Front end of a servo motor: it mounts the motor and holds the shaft's main bearing. Stations run rearward from the mounting face; x is right and y up, seen from the rear.

- Machine: 130 mm square face, 110 H7 bore for a 3 mm pilot, four M8 on a 145 mm circle at 45°.
- Bearing: 72 × 19 mm, from 4 to 23.
- Bearing cover: 91.5 mm across, fitted from the front, back face at 5; four M4 on an 83 mm circle at 45°; O-ring 72 × 1.5.
- Frame: from 15.5, bored 116; M5 at (59.5, 33.5) and each quarter turn; 3 mm dowel at (−61.7, −18.8); O-ring 121 × 1.5.
- Fixtures: M6 at (59.5, −37) and opposite.
- Windings: from 17, radii 39.6 to 56. Rotor: from 26.5.
- Loads: 1.7 kN across the bearing, 490 N along it; the cover's screws clamp its outer ring with 6 kN.
- Coolant outside, IP67.
- 20,000 a year.

The bracket must keep a bearing true to a pilot and close a wet joint, 20,000 times a year. That suits an A380 die casting with 0.5 mm left on the faces to be turned.

Pilot, cover recess and bearing seat all open to the front, so one chucking can turn them true to each other. 1.7 kN over the seat's 72 × 16.6 mm is only 1.4 MPa, so alignment matters more than strength. A shoulder with a 64 mm opening stops the bearing at 23. It is 2.5 mm thick; clamp and thrust together, 6.5 kN, bend it to about 70 MPa, under half of A380's yield strength of 160 MPa. The hub ends at 25.5, inside the windings and 1 mm short of the rotor.

Eight ribs join the hub to the rim. Four bays core out the wall and leave the 116 mm spigot as four lugs, which still centre the frame. The ears are 12 mm thick; slots 3 mm wide break up their mass.

The M5 heads sit in notches 7.5 mm deep, 2.5 mm below the face, clear of the machine.

The part in CadQuery (millimetres):

```python
"""Front bracket."""

import math
import cadquery as cq

FLANGE_T = 12
FRAME_FRONT = 15.5
STOCK = 0.5  # left on the machined faces of die castings
DRAFT = 1  # outside faces
CORE_DRAFT = 2  # inside faces and bosses
LEAD_IN = 0.5  # chamfer of seats and spigots
SPIGOT_PLAY = 0.02  # H7/j6, between spigot and frame: the spigot centres them as the bolts draw them home
CLEARANCE = {2.5: 2.9, 3: 3.4, 4: 4.5, 5: 5.5}
PITCH = {2.5: 0.45, 3: 0.5, 4: 0.7, 5: 0.8, 6: 1, 8: 1.25}
DRILL_POINT = 140
CORD, GROOVE_W, GROOVE_DEPTH = 1.5, 2, 1.15  # O-rings and their face grooves
DOWEL_L = 8
DOWEL_HOLE = 3.1
FLANGE = 130
FLANGE_CORNERS = 165
MOUNT_CIRCLE, MOUNT_D, MOUNT_CHAMFER = 145, 9, 0.2  # the edge is only broken: the head of an ISO 4762 M8 bears round it
PILOT_D, PILOT_H = 109.98, 3
FIXTURE_AT, FIXTURE_THREAD, FIXTURE_DEPTH = (59.5, -37), 6, 6.5  # two blind threads that hold the bracket on the painting and assembly fixtures
NOTCH_W, NOTCH_DEPTH = 13, 7.5
EAR_BLEND = 1.2
EAR_SLOT_W = 3
EAR_SLOTS = [((59.5, 44.5), (49.5, 42), 6), ((44.5, 59.5), (42, 49.5), 6), ((21, 60.5), (27, 59), 7.5), ((60.5, 20), (60, 23), 7.5)]  # their ends, and depth
BODY_HALF = 64.5
CROWN_FLAT, CROWN_EDGE = 13, 62.7
RELIEF_X, RELIEF_Y, RELIEF_R = 42, 41.5, 13
BOLT_AT, BOLT = (59.5, 33.5), 5
DOWEL_AT = (-61.7, -18.8)
FRONT_SPIGOT_D, FRONT_SPIGOT_L = 116, 2.5  # on the front bracket
JOINT_SEAL = 121
FRONT_BEARING, FRONT_BEARING_Z = (30, 72, 19, 44.6), 4  # 21,000 h at 2000 rpm with both rated shaft loads at once
SEAT_PLAY = 0.01
FRONT_ROOM_D, FRONT_WEB_Z, FRONT_TROUGH_D, FRONT_TROUGH_Z, FRONT_RIB_Z, FRONT_BOSS_Z, BOSS_D = 112.6, 9.2, 99.5, 3, 14, 15.5, 8
FRONT_BAY_D, FRONT_LUG_W = 118.4, 20  # four bays core the wall out, and leave the spigot as four lugs
FRONT_HUB_D, FRONT_NOSE_D, FRONT_HUB_END, SHOULDER_D = 81, 77.4, 25.5, 64
FRONT_POCKET, FRONT_POCKET_Z = [(61.2, 31.5, 1.5), (60.8, 39.5, 1.5), (51, 39.5, 1.2), (56, 31.5, 1.5)], 4
FRONT_PINS, FRONT_PIN_D, FRONT_PIN_Z = [(53.3, -38), (57, -31.5)], 3, 7  # they core the corners where a thread leaves no room for a pocket
COVER_D = 92
COVER_BACK = 5
COVER_NIP = 0.2  # the cover stands so far off its seat, and bears on the outer ring alone
COVER_SEAT = COVER_BACK + COVER_NIP
COVER_CIRCLE = 83
COVER_SCREW = 4
RIB_T = 3


def polar(radius, angle):
    return radius * math.cos(math.radians(angle)), radius * math.sin(math.radians(angle))


def pinwheel(x, y):
    """Four places, each a quarter turn from the last."""
    return [(x, y), (-y, x), (-x, -y), (y, -x)]


def lean(length, angle=CORE_DRAFT):
    return length * math.tan(math.radians(angle))


def tap_drill(thread):
    return {2.5: 2.05, 8: 6.8}.get(thread, round(thread - PITCH[thread], 2))


def drill_depth(thread, depth):
    return depth + 2 * PITCH[thread]


BOLTS = pinwheel(*BOLT_AT)
MOUNTS = pinwheel(*polar(MOUNT_CIRCLE / 2, 45))
FIXTURES = pinwheel(*FIXTURE_AT)[::2]
COVER_SCREWS = pinwheel(*polar(COVER_CIRCLE / 2, 45))
COVER_TAP_DEPTH = 7.2


def outline(corners):
    """A sketch through corners (x, y), or (x, y, radius) where rounded."""
    sketch = cq.Sketch().polygon([corner[:2] for corner in [*corners, corners[0]]])
    for x, y, *radius in corners:
        if radius:
            sketch = sketch.vertices(cq.selectors.NearestToPointSelector((x, y, 0))).fillet(radius[0]).reset()
    return sketch


def turned(corners):
    """A round body, from half its section through corners (radius, z)."""
    return cq.Workplane("XZ").placeSketch(outline(corners)).revolve(360, (0, 0, 0), (0, 1, 0))


def drafted(mouth, z, depth, angle=CORE_DRAFT):
    """A body that narrows from its mouth at z down to its floor."""
    floor = mouth.offset2D(-lean(depth, angle), "intersection")[0].translate(cq.Vector(0, 0, -depth))
    return cq.Workplane(obj=cq.Solid.makeLoft([mouth, floor])).translate((0, 0, z))


def placed(body, places):
    return body.newObject([body.val().translate(cq.Vector(x, y, 0)) for x, y in places])


def quarter_turns(body, turns=range(4)):
    return body.newObject([body.val().rotate(cq.Vector(0, 0, 0), cq.Vector(0, 0, 1), 90 * k) for k in turns])


def seal_groove(bore, z, way):
    """The groove for an O-ring of that bore in the face at z; way is 1 if it is sunk toward +z."""
    return (
        cq.Workplane("XY", origin=(0, 0, z))
        .circle((bore + CORD + GROOVE_W) / 2)
        .circle((bore + CORD - GROOVE_W) / 2)
        .extrude(way * GROOVE_DEPTH)
    )


def sunk(corners, places, z, way):
    """Round holes of that half section, its depth counted from z along way, at each place."""
    return placed(turned([(r, z + way * depth) for r, depth in corners]), places)


def blind_holes(d, depth, places, z, way):
    return sunk([(0, 0), (d / 2, 0), (d / 2, depth), (0, depth + lean(d / 2, 90 - DRILL_POINT / 2))], places, z, way)


def through_holes(d, places, z0, z1):
    return sunk([(0, 0), (d / 2, 0), (d / 2, z1 - z0), (0, z1 - z0)], places, z0, 1)


def tapped_holes(thread, depth, places, z, way):
    r, drilled = tap_drill(thread) / 2, drill_depth(thread, depth)
    return sunk([(0, 0), (thread / 2, 0), (thread / 2, depth), (r, depth), (r, drilled), (0, drilled + lean(r, 90 - DRILL_POINT / 2))], places, z, way)


def bosses(d, places, root, tip, angle=CORE_DRAFT):
    """Drafted round bosses or core pins, d across at the tip."""
    return placed(turned([(0, root), (d / 2 + lean(abs(tip - root), angle), root), (d / 2, tip), (0, tip)]), places)


def spigot_profile(d, face, length):
    """From the tip of a spigot down to the joint face, and out across it; the length is negative toward the front."""
    r, tip = (d - SPIGOT_PLAY) / 2, face + length
    return [(r - LEAD_IN, tip), (r, tip - math.copysign(LEAD_IN, length)), (r, face), (FLANGE_CORNERS / 2 + 1, face)]


def turn_away(profile, z):
    """All that lies between an outside profile and the plane at z."""
    return turned([*profile, (profile[-1][0], z), (profile[0][0], z)])


def bore_out(profile):
    return turned([(0, profile[0][1]), *profile, (0, profile[-1][1])])


def flange_notches(z):
    """Round-ended notches, each running out through the nearest side."""
    r = NOTCH_W / 2
    notch = (
        cq.Workplane("XY", origin=(*BOLT_AT, z))
        .moveTo(0, -r)
        .lineTo(NOTCH_W, -r)
        .lineTo(NOTCH_W, r)
        .lineTo(0, r)
        .threePointArc((-r, 0), (0, -r))
        .close()
        .extrude(NOTCH_DEPTH - z, taper=CORE_DRAFT)
    )
    return quarter_turns(notch)


FRONT_BEARING_END = FRONT_BEARING_Z + FRONT_BEARING[2]
FRONT_SEAT_R = (FRONT_BEARING[1] + SEAT_PLAY) / 2


def ear_reliefs():
    """What is cut from the flange behind its four ears, and from its crowned sides."""
    back, far = FRAME_FRONT + STOCK, FLANGE_CORNERS / 2
    relief = outline([(RELIEF_X, RELIEF_Y, RELIEF_R), (far, RELIEF_Y), (far, far), (RELIEF_X, far)])
    corner = drafted(relief.wires().val(), back, back - FLANGE_T, DRAFT).faces("<Z").edges().fillet(EAR_BLEND)
    sides = cq.Wire.makePolygon([
        cq.Vector(BODY_HALF, CROWN_FLAT),
        cq.Vector(far - 3, CROWN_FLAT),
        cq.Vector(far - 3, RELIEF_Y + 3),
        cq.Vector(CROWN_EDGE, RELIEF_Y + 3),
        cq.Vector(CROWN_EDGE, RELIEF_Y),
    ])
    arc = cq.Edge.makeTangentArc(cq.Vector(BODY_HALF, CROWN_FLAT), cq.Vector(0, 1, 0), cq.Vector(CROWN_EDGE, RELIEF_Y))
    crown = drafted(cq.Wire.assembleEdges([*sides.Edges(), arc]), back, back - FLANGE_T, DRAFT)
    return corner.union(crown).mirror("YZ", union=True).mirror("XZ", union=True)


def front_room():
    """Half the section of the hollow round the front bracket's hub."""
    room, trough, hub, nose = FRONT_ROOM_D / 2, FRONT_TROUGH_D / 2, FRONT_HUB_D / 2, FRONT_NOSE_D / 2
    return [(nose, FRONT_HUB_END), (nose + 0.25, FRONT_BOSS_Z, 0.8), (hub, FRONT_BOSS_Z), (hub + 0.25, FRONT_WEB_Z, 1.5), (trough, FRONT_WEB_Z, 1.5), (trough + 0.3, FRONT_TROUGH_Z, 1.5),
            (room - 0.5, FRONT_TROUGH_Z, 1.5), (room, FRAME_FRONT + FRONT_SPIGOT_L), (room, FRONT_HUB_END)]


def front_bays():
    tail = FRAME_FRONT + FRONT_SPIGOT_L
    mouths = (
        cq.Sketch()
        .circle(FRONT_BAY_D / 2)
        .circle(FRONT_TROUGH_D / 2 + 1, mode="s")
        .rect(FLANGE, FRONT_LUG_W, mode="s")
        .rect(FRONT_LUG_W, FLANGE, mode="s")
        .vertices()
        .fillet(1.5)
        .reset()
    )
    bays = [drafted(mouth.outerWire(), tail, tail - FRONT_TROUGH_Z).faces("<Z").edges().fillet(0.8).val() for mouth in mouths]
    return cq.Workplane("XY").newObject(bays)


def front_cores():
    """What the die's front half forms: the cover's recess and the bearing's bore, the notches, the ears' slots and holes, and the leads of the fixture's holes."""
    face, nose, recess, bore, opening = -STOCK, -PILOT_H - STOCK, COVER_D / 2 - STOCK, FRONT_SEAT_R - STOCK, SHOULDER_D / 2 - STOCK
    seat, shoulder = COVER_SEAT - STOCK, FRONT_BEARING_END - STOCK
    cores = turned([(0, nose), (recess + 0.2, nose), (recess - 0.2, seat, 1), (bore + 0.3, seat), (bore - 0.3, shoulder, 0.8), (opening + 0.1, shoulder), (opening - 0.1, FRONT_HUB_END), (0, FRONT_HUB_END)])
    cores = cores.union(flange_notches(face))
    for (x0, y0), (x1, y1), depth in EAR_SLOTS:
        slot = (
            cq.Workplane("XY", origin=((x0 + x1) / 2, (y0 + y1) / 2, face))
            .slot2D(math.hypot(x1 - x0, y1 - y0) + EAR_SLOT_W, EAR_SLOT_W, math.degrees(math.atan2(y1 - y0, x1 - x0)))
            .extrude(depth - face, taper=CORE_DRAFT)
        )
        cores = cores.union(quarter_turns(slot))
    return (
        cores
        .union(bosses(MOUNT_D - 1.4, MOUNTS, face, FLANGE_T))
        .union(bosses(tap_drill(FIXTURE_THREAD) - 1, FIXTURES, face, FIXTURE_DEPTH + 1))
    )


def cast_front_bracket():
    face, nose, back, tail = -STOCK, -PILOT_H - STOCK, FRAME_FRONT + STOCK, FRAME_FRONT + FRONT_SPIGOT_L
    flush = math.degrees(math.atan2(FLANGE / 2 - BODY_HALF, back - face))  # this draft brings the flange down to the frame
    flange = cq.Sketch().rect(FLANGE, FLANGE).circle(FLANGE_CORNERS / 2, mode="i").vertices().fillet(2).reset()
    ribs = (
        cq.Workplane("XY", origin=(0, 0, FRONT_TROUGH_Z - 1))
        .polarArray((FRONT_HUB_D + FRONT_BAY_D) / 4, 0, 360, 8)
        .rect((FRONT_BAY_D - FRONT_HUB_D) / 2 + 2, RIB_T + 0.8)
        .extrude(FRONT_RIB_Z - FRONT_TROUGH_Z + 1, taper=CORE_DRAFT)
    )
    pocket = outline([(x, -y, r) for x, y, r in FRONT_POCKET[::-1]])
    return (
        cq.Workplane("XY", origin=(0, 0, face))
        .placeSketch(flange)
        .extrude(back - face, taper=flush)
        .cut(ear_reliefs())
        .union(bosses(PILOT_D + 2 * STOCK - 0.2, [(0, 0)], face, nose))
        .union(bosses(FRONT_SPIGOT_D + 2 * STOCK - 0.2, [(0, 0)], back, tail))
        .union(bosses(FRONT_HUB_D, [(0, 0)], back, FRONT_HUB_END))
        .cut(turned(front_room()))
        .cut(front_bays())
        .union(ribs)
        .union(bosses(BOSS_D, COVER_SCREWS, FRONT_WEB_Z - 1, FRONT_BOSS_Z - 0.3))
        .cut(quarter_turns(drafted(pocket.wires().val(), back, back - FRONT_POCKET_Z), (1, 3)))
        .cut(bosses(FRONT_PIN_D, [place for pin in FRONT_PINS for place in pinwheel(*pin)[::2]], back, FRONT_PIN_Z))
        .cut(front_cores())
    )


FRONT_BRACKET_PILOT = [(PILOT_D / 2 - LEAD_IN, -PILOT_H), (PILOT_D / 2, LEAD_IN - PILOT_H), (PILOT_D / 2, 0), (FLANGE_CORNERS / 2 + 1, 0)]
FRONT_BRACKET_SPIGOT = spigot_profile(FRONT_SPIGOT_D, FRAME_FRONT, FRONT_SPIGOT_L)
FRONT_BRACKET_BORE = [(COVER_D / 2 + LEAD_IN, -PILOT_H), (COVER_D / 2, LEAD_IN - PILOT_H), (COVER_D / 2, COVER_SEAT), (FRONT_SEAT_R + GROOVE_W, COVER_SEAT),
                      (FRONT_SEAT_R + GROOVE_W, COVER_BACK + GROOVE_DEPTH), (FRONT_SEAT_R + 0.3, COVER_BACK + GROOVE_DEPTH), (FRONT_SEAT_R, COVER_BACK + GROOVE_DEPTH + 0.3),
                      (FRONT_SEAT_R, FRONT_BEARING_END), (SHOULDER_D / 2, FRONT_BEARING_END), (SHOULDER_D / 2, FRONT_HUB_END + 1)]

result = (
    cast_front_bracket()
    .cut(turn_away([(0, -PILOT_H), *FRONT_BRACKET_PILOT], -PILOT_H - 2))
    .cut(turn_away(FRONT_BRACKET_SPIGOT, FRONT_HUB_END))
    .cut(bore_out(FRONT_BRACKET_BORE))
    .cut(seal_groove(JOINT_SEAL, FRAME_FRONT, -1))
    .cut(sunk([(0, 0), (MOUNT_D / 2 + MOUNT_CHAMFER, 0), (MOUNT_D / 2, MOUNT_CHAMFER), (MOUNT_D / 2, FLANGE_T), (0, FLANGE_T)], MOUNTS, FLANGE_T, -1))
    .cut(through_holes(CLEARANCE[BOLT], BOLTS, NOTCH_DEPTH, FRAME_FRONT))
    .cut(tapped_holes(COVER_SCREW, COVER_TAP_DEPTH, COVER_SCREWS, COVER_SEAT, 1))
    .cut(tapped_holes(FIXTURE_THREAD, FIXTURE_DEPTH, FIXTURES, 0, 1))
    .cut(blind_holes(DOWEL_HOLE, DOWEL_L / 2, [DOWEL_AT], FRAME_FRONT, -1))
)
```
